Closing the rear of a servo motor, this housing supports the shaft's sliding ball bearing (47 x 14 mm, 190 N radial), a 10 N m brake and the encoder. From its joint with the motor's body, which has a 116 mm bore, a 113 x 1.5 mm O-ring and M5 threads at x 55, y -30 and quarter turns (for screws with 9 x 1 mm bonded washers), the bearing lies 14 to 28 mm back with a 2.2 mm wave washer behind it; the brake's face is 6 mm ahead, with a 56.1 mm recess, three M5 threads at 37 mm radius (75° and thirds) and leads through a 6 mm grommet (40 mm radius, 225°). At 34 mm back sit an encoder ring with a 35.9 mm pilot and three M3 screws at 36 mm radius (15° and thirds), and, on a gasket 0.8 mm thick when pressed, a cover with M4 screws at x 55, y 30 and quarter turns and 3 mm dowels at x ±58, y 6. All places are as seen from the front, with x to the right and y up. Spray mustn't enter; we need 20,000 a year.

The spigot and bearing seat decide whether the rotor runs true in its gap, so both are turned from the front in one chucking. The rest is left as die-cast A380, apart from the brake's centring nose, the seating faces, the O-ring groove and the holes.

The seat runs to 30.2 mm behind the joint, which leaves the 2.2 mm for the wave washer. A 36 mm hole continues to the rear: its shoulder backs the washer and its mouth pilots the encoder ring. In front the hub stands out as a 56 mm nose that centres the brake, and three bosses carry the brake's screws.

Deep pockets from the rear leave a 4 mm floor under the body screws and a 2.5 mm rim. These screws pass outside the O-ring into the encoder's room, so bonded washers must seal their heads against the floor; plain ones would let spray in. Three ribs tie the hub to the wall, each with a post for an encoder screw. Cores from the front hollow the corners behind the cover's threads, so these don't become thick lumps that shrink into pores.

The part in CadQuery (millimetres):

```python
"""Rear bracket.

z = 0 is the joint with the motor's body, and z points forward; x, y and angles are as seen from the front.
Sizes that end in _AT are stations along the shaft, from the motor's mounting face.
"""

import math
import cadquery as cq

STOCK = 0.5  # on the machined faces of castings
DRAFT = 1
CORE_DRAFT = 2
CAST_FILLET = 0.8
LEAD_IN = 0.5
PITCH = {3: 0.5, 4: 0.7, 5: 0.8, 6: 1}
CLEAR = {3: 3.4, 4: 4.5, 5: 5.5, 6: 6.6}
RUN_OUT = 3  # pitches of drilled hole under a thread
FLANGE_W, FLANGE_T, FLANGE_CORNER = 130, 12, 18
REGISTER_D, SPIGOT_L, SPIGOT_BORE, SPIGOT_PLAY = 116, 6, 110, 0.08
SPIGOT_D = REGISTER_D - SPIGOT_PLAY
GROOVE_D, GROOVE_W, GROOVE_FROM = 113.6, 2, 2
FRAME_L, BODY_D, BODY_W = 191, 124, 128
FINS = 11
FIN_PITCH = 7.5
FIN_T = 2.5
ARM_W = (FINS - 1) * FIN_PITCH + FIN_T
FRAME_AT = -FLANGE_T
BRACKET_AT = FRAME_AT - FRAME_L
BRACKET_L, ARM_CORNER, BRACKET_PROUD = 34, 3, 0.5
BRACKET_FLOOR, BRACKET_RIM, RIB_T = 4, 2.5, 3
REAR_BOLT, REAR_BOLT_XY = 5, (55, -30)
REAR_HUB_D, NOSE_L, HUB_HOLE = 56, 2, 36
BRAKE_SCREW, BRAKE_SCREW_R, BRAKE_SCREW_ANGLE, SCREW_BOSS_D = 5, 37, 75, 11
POST_SCREW, POST_R, POST_ANGLE, POST_D, POST_THREAD_L = 3, 36, 15, 7, 10
BRAKE_LEAD_R = 40
BRAKE_LEAD_ANGLE = 225
BRAKE_LEAD_HOLE = 6
DOWEL_L = 20
DOWEL_HOLE = 2.98
DOWEL_XY = (58, 6)
DOWEL_BOSS_D = 7
DOWEL_DEPTH = DOWEL_L / 2 + 1
BRACKET_THREAD_L, CORNER_CORE_XY, CORNER_CORE_D, CORNER_CORE_L = 9, (56.5, 31.5), 8, 20
REAR_INSET = BRACKET_L * math.tan(math.radians(DRAFT)) - BRACKET_PROUD
COVER_SCREW = 4
COVER_SCREW_XY = (55, 30)
REAR_BEARING, REAR_BEARING_AT = (20, 47, 14, 28.6), -217  # 6204
WAVE_H = 2.2


def polar(r, angle):
    return r * math.cos(math.radians(angle)), r * math.sin(math.radians(angle))


def circle_of(r, count, first=0):
    return [polar(r, first + 360 * k / count) for k in range(count)]


def swung(point, angle):
    return polar(math.hypot(*point), math.degrees(math.atan2(point[1], point[0])) + angle)


def lean(length, angle=DRAFT):
    return length * math.tan(math.radians(angle))


REAR_BOLTS = [swung(REAR_BOLT_XY, 90 * k) for k in range(4)]
COVER_SCREWS = [swung(COVER_SCREW_XY, 90 * k) for k in range(4)]
BRAKE_SCREWS = circle_of(BRAKE_SCREW_R, 3, BRAKE_SCREW_ANGLE)
POSTS = circle_of(POST_R, 3, POST_ANGLE)
DOWELS = [(side * DOWEL_XY[0], DOWEL_XY[1]) for side in (1, -1)]
BRAKE_LEAD = polar(BRAKE_LEAD_R, BRAKE_LEAD_ANGLE)


def turned(points):
    """Corners as (radius, z), revolved about z."""
    return cq.Workplane("XZ").polyline(points).close().revolve(360, (0, 0, 0), (0, 1, 0))


def discs(places, d, z=0):
    """Circles at height z, ready to extrude."""
    return cq.Workplane("XY", origin=(0, 0, z)).pushPoints(places).circle(d / 2)


def about_z(body, angle):
    return body.rotate((0, 0, 0), (0, 0, 1), angle)


def drill_depth(size, thread_l):
    return thread_l + RUN_OUT * PITCH[size]


def tapped_hole(size, thread_l):
    """A blind tapped hole from z = 0 downward."""
    core, depth = (size - PITCH[size]) / 2, drill_depth(size, thread_l)
    return turned([(0, 0), (size / 2, 0), (size / 2, -thread_l), (core, -thread_l), (core, -depth), (0, -depth - lean(core, 31))])


def drilled_hole(d, depth):
    """A blind hole from z = 0 downward."""
    return turned([(0, 0), (d / 2, 0), (d / 2, -depth), (0, -depth - lean(d / 2, 31))])


def body_section(inset=0):
    """The round core with four flat arms that frame, bracket and cover share."""
    length, width = BODY_W - 2 * inset, ARM_W - 2 * inset
    return (
        cq.Sketch()
        .circle(BODY_D / 2 - inset)
        .rect(length, width)
        .rect(width, length)
        .clean()
        .vertices()
        .fillet(ARM_CORNER)
        .reset()
    )


def room_section(inset, boss_d):
    """The inside of the body section, with the corners of the cover screws filled; a plate under z = 0."""
    x, y = COVER_SCREW_XY
    room = cq.Workplane("XY").circle(BODY_D / 2 - inset).extrude(-1)
    arm = (
        cq.Workplane("XY")
        .box(BODY_W / 2 - inset, ARM_W / 2 - inset + y, 1, centered=False)
        .translate((0, inset - ARM_W / 2, -1))
    )
    boss = cq.Workplane("XY").center(x + boss_d / 2, y).slot2D(2 * boss_d, boss_d).extrude(-1)
    for k in range(4):
        room = room.union(about_z(arm, 90 * k))
    for k in range(4):
        room = room.cut(about_z(boss, 90 * k))
    return room


def dowel_bosses(d):
    """Two bosses that stand in from the side walls."""
    places = [(x + math.copysign(d, x), y) for x, y in DOWELS]
    return cq.Workplane("XY").pushPoints(places).slot2D(3 * d, d).extrude(-1)


def corners(face):
    """The vertices at which a face's outline kinks."""
    found = []
    for vertex in face.Vertices():
        place = vertex.Center()
        a, b = [
            edge.tangentAt(end)
            for edge in face.Edges()
            for end in (0, 1)
            if (edge.positionAt(end) - place).Length < 1e-4
        ][:2]
        if abs(a.dot(b)) < 0.999:
            found.append(vertex)
    return found


def cored_pocket(mouth, depth, angle=DRAFT):
    pocket = cq.Solid.extrudeLinear(mouth, cq.Vector(0, 0, depth), angle)
    return cq.Workplane(obj=pocket).faces(">Z").edges().fillet(CAST_FILLET)


def spigot_path(root, end):
    """The turned spigot, from its end face to the shoulder at root."""
    way = math.copysign(1, end - root)
    return [(SPIGOT_D / 2 - LEAD_IN, end), (SPIGOT_D / 2, end - way * LEAD_IN), (SPIGOT_D / 2, root)]


FLANGE_SWING = (FLANGE_W / 2 - FLANGE_CORNER) * math.sqrt(2) + FLANGE_CORNER
NOSE_Z = SPIGOT_L + NOSE_L
WASHER_Z = REAR_BEARING_AT - REAR_BEARING[2] - WAVE_H - BRACKET_AT
NOSE_PATH = [(REAR_HUB_D / 2 - LEAD_IN, NOSE_Z), (REAR_HUB_D / 2, NOSE_Z - LEAD_IN), (REAR_HUB_D / 2, SPIGOT_L)]
REAR_SEAT_PATH = [(REAR_BEARING[1] / 2 + LEAD_IN, NOSE_Z), (REAR_BEARING[1] / 2, NOSE_Z - LEAD_IN), (REAR_BEARING[1] / 2, WASHER_Z), (HUB_HOLE / 2, WASHER_Z), (HUB_HOLE / 2, -BRACKET_L)]


def bracket_casting():
    back, pads, nose = -BRACKET_L - STOCK, SPIGOT_L + STOCK, NOSE_Z + STOCK
    seat, short = REAR_BEARING[1] / 2 - STOCK / 2, lean(SPIGOT_L, CORE_DRAFT)
    plan = (
        room_section(REAR_INSET + BRACKET_RIM, 2 * COVER_SCREW + 1)
        .cut(dowel_bosses(DOWEL_BOSS_D))
        .cut(discs([(0, 0)], REAR_HUB_D - 2).extrude(-1))
    )
    # three ribs, each with a post for the encoder
    rib = (
        cq.Workplane("XY")
        .center(POST_R, 0)
        .rect(2 * POST_R, RIB_T)
        .extrude(-1)
        .union(discs([(POST_R, 0)], POST_D).extrude(-1))
    )
    for k in range(3):
        plan = plan.cut(about_z(rib, POST_ANGLE + 120 * k))

    bracket = (
        cq.Workplane("XY", origin=(0, 0, STOCK))
        .placeSketch(body_section(-BRACKET_PROUD))
        .extrude(back - STOCK, taper=DRAFT)
    )
    for face in plan.faces(">Z").vals():
        mouth = face.fillet2D(2 * CAST_FILLET, corners(face))
        bracket = bracket.cut(cored_pocket(mouth, -back - BRACKET_FLOOR).translate((0, 0, back)))
    corner_cores = [swung(CORNER_CORE_XY, 90 * k) for k in range(4)]
    return (
        bracket
        .cut(discs(corner_cores, CORNER_CORE_D, STOCK).extrude(-CORNER_CORE_L, taper=CORE_DRAFT))
        .cut(discs(COVER_SCREWS, COVER_SCREW - 1, back).extrude(BRACKET_THREAD_L, taper=CORE_DRAFT))
        .union(turned([(SPIGOT_BORE / 2 - short, STOCK), (SPIGOT_BORE / 2, pads), (SPIGOT_D / 2 + STOCK, pads), (SPIGOT_D / 2 + STOCK + short, STOCK)]))
        .union(discs([(0, 0)], REAR_HUB_D + 3 * STOCK, STOCK).extrude(NOSE_Z, taper=CORE_DRAFT))
        .union(discs(BRAKE_SCREWS, SCREW_BOSS_D, STOCK).extrude(SPIGOT_L, taper=CORE_DRAFT))
        .cut(discs(BRAKE_SCREWS, BRAKE_SCREW, pads).extrude(-BRACKET_THREAD_L, taper=CORE_DRAFT))  # cored leads for the drill
        .cut(turned([(0, nose), (seat, nose), (seat - lean(NOSE_Z - WASHER_Z), WASHER_Z + STOCK), (HUB_HOLE / 2 - STOCK, WASHER_Z + STOCK),
                     (HUB_HOLE / 2 - STOCK - short, back), (0, back)]))
    )


holes = ((tapped_hole(POST_SCREW, POST_THREAD_L), POSTS), (tapped_hole(COVER_SCREW, BRACKET_THREAD_L), COVER_SCREWS), (drilled_hole(DOWEL_HOLE, DOWEL_DEPTH), DOWELS))
out, front, back = FLANGE_SWING, NOSE_Z + 1, -BRACKET_L - 1
bracket = (
    bracket_casting()
    .cut(turned([(0, front), (0, back), (out, back), (out, -BRACKET_L), *REAR_SEAT_PATH[::-1], *NOSE_PATH, *spigot_path(0, SPIGOT_L), (out, 0), (out, front)]))
    .cut(cq.Workplane("XY", origin=(0, 0, GROOVE_FROM)).circle(BODY_D / 2).circle(GROOVE_D / 2).extrude(GROOVE_W))
    .cut(discs(REAR_BOLTS, CLEAR[REAR_BOLT], back).extrude(front - back))
    .cut(discs(BRAKE_SCREWS, CLEAR[BRAKE_SCREW], back).extrude(front - back))
    .cut(discs([BRAKE_LEAD], BRAKE_LEAD_HOLE, back).extrude(front - back))
)
for hole, places in holes:
    upward = hole.rotate((0, 0, 0), (1, 0, 0), 180)
    for x, y in places:
        bracket = bracket.cut(upward.translate((x, y, -BRACKET_L)))

result = bracket
```
